- Job: pass the load from a hinge arm into the side of a thin-walled model crane boom.
- Datum: the knuckle pivot; u runs along the boom, w across it.
- Boom: brass, wall 0.6 mm; its side spans w −14 to 3, and is flat from −12.8 to 2.5, between the bends.
- Arm: brass end face at u 30 to 48, w −14 to −5.5. A tenon of 14 x 4 mm with 1 mm corners, centred at u 39, w −9.5, passes on into a slot in the boom's wall.
- Loads: up to 7.5 N m in the plane of the boom's side, and 2.8 N m bending the arm sideways off it.
- Room: screw heads on moving links pass 2.1 mm from the boom's side.
- A permanent joint, painted afterwards.
- 100 a year.

The arm's foot is small: 18 x 8.5 mm, and its lowest 1.2 mm lies over the boom's bend. If it were soldered straight to the boom, 7.5 N m would twist the remaining 18 x 7.3 mm with about 18 MPa, and the sideways moment would work on a wall only 0.6 mm thick.

This plate covers the boom's flat side from u 12 to 60. Over 48 x 15.3 mm of flat the twist in the joint to the boom falls to about 1.2 MPa, and under the arm the wall becomes 1.6 mm thick. The arm's own joint to the plate stays small: its face round the tenon would carry about 19 MPa if the tenon took nothing. It must therefore be silver-soldered, as soft solder would creep under that load.

One millimetre is also what the room allows, as it leaves 1.1 mm to the passing screw heads. Brass sheet solders to both neighbours, and a flat piece needs only laser cutting.

A slot of 14.1 x 4.1 mm lets the arm's tenon through to the boom, so all three parts find their place before soldering. A horn below and a small ear above complete the outline.

CAD program (CadQuery, mm):

```python
"""Foot plate. Spreads the knuckle arm's load over the tube's wall."""

import cadquery as cq

SEAM = 0.1
ARM_TENON, ARM_TENON_AT = (14, 4), (39, -9.5)
DOUBLER_T = 1
FOOT_PLATE = [(12, -20, 2), (20.5, -25, 1.5), (20.5, -14, 1), (60, -14, 1), (60, 3, 1), (51, 3, 1), (49, 9, 2), (45, 9, 2), (43, 3, 1), (12, 3, 1)]


def outline(points, thickness):
    """A polygon; a third number rounds that corner."""
    body = cq.Workplane("XY").polyline([p[:2] for p in points]).close().extrude(thickness)
    for x, y, radius in points:
        body = body.edges(cq.selectors.NearestToPointSelector((x, y, thickness / 2))).fillet(radius)
    return body


def arm_tenon(thickness, gap=0):
    u, w = [size + gap for size in ARM_TENON]
    return cq.Workplane("XY").rect(u, w).extrude(thickness).edges("|Z").fillet(1)


plate = outline(FOOT_PLATE, DOUBLER_T).cut(arm_tenon(DOUBLER_T, SEAM).translate((*ARM_TENON_AT, 0)))

result = plate
```
